Half of the outer cover round a pump's narrow waist, where screw heads sit. A second half covers the other side.

- Datum: lower edge of the pump body z = 0, outlet's axis at 0°. This half covers 0 to 180°.
- The body has a radius of 129 mm at z 0 to 26 and z 93 to 128, and is narrower between.
- Outlet tube, 42 mm across, at 0° and z 48. It is already fitted when the cover goes on.
- Water fittings, both at z 13: a 22 mm round seat at 30°, and a 40 mm one that spans 48 to 69° at the surface.
- M3 threads at 7° and 173°, at z 6 and z 122. The upper pair can sit 0.4 mm high or low.
- Room outward: to radius 135 mm.
- No load but handling; visible, wiped clean.
- 400 a year.

Nothing loads this cover, so thin sheet will do: 0.76 mm 5052-H32, laser-cut flat, rolled to 129 mm inside radius and powder-coated grey. It is 131 mm tall and rests on the body at both ends, which keeps it round across the waist.

The shell stops 0.5° short of each end of its half circle, so the two covers never fight over the seam. The seam runs through the outlet's axis. Each half therefore needs only an open notch there, reaching to 10° from the outlet's axis and 44 mm high, and slides on sideways past the fitted tube.

One notch from 22 to 70°, open at the lower edge and 33 mm high, uncovers both water seats. It is simpler to cut than two separate openings.

The four holes are 4 mm for M3 screws. That gives 0.5 mm each way, enough for the upper threads' 0.4 mm scatter.

CAD program (CadQuery, mm):

```python
"""Rear jacket. Here the pump body's lower edge lies at z = 91, not 0."""

import cadquery as cq

BODY_R = 129
BASE_Z = 91
JACKET_TOP, JACKET_T, JACKET_GAP, JACKET_SCREW_ANGLES, JACKET_SCREW_Z = 222, 0.76, 0.5, (7, 173), (97, 213)
JACKET_HOLE = 4  # takes up the scatter in the upper threads' height
OUTLET_NOTCH, WATER_NOTCH = (-10, 10, 117, 161), (22, 70, BASE_Z - 1, 124)  # angles and heights round the ports

notches = [OUTLET_NOTCH, WATER_NOTCH]


def sector(a0, a1, z0, z1, r0, r1):
    return (
        cq.Workplane("XZ")
        .moveTo(r0, z0)
        .rect(r1 - r0, z1 - z0, centered=False)
        .revolve(a1 - a0, (0, 0, 0), (0, 1, 0))
        .rotate((0, 0, 0), (0, 0, 1), a0)
    )


shell = sector(JACKET_GAP, 180 - JACKET_GAP, BASE_Z, JACKET_TOP, BODY_R, BODY_R + JACKET_T)
for notch in notches:
    shell = shell.cut(sector(*notch, BODY_R - 5, BODY_R + 5))

holes = (
    cq.Workplane("YZ", origin=(BODY_R, 0, 0))
    .pushPoints([(0, z) for z in JACKET_SCREW_Z])
    .circle(JACKET_HOLE / 2)
    .extrude(2, both=True)
)
for angle in JACKET_SCREW_ANGLES:
    shell = shell.cut(holes.rotate((0, 0, 0), (0, 0, 1), angle))

result = shell
```
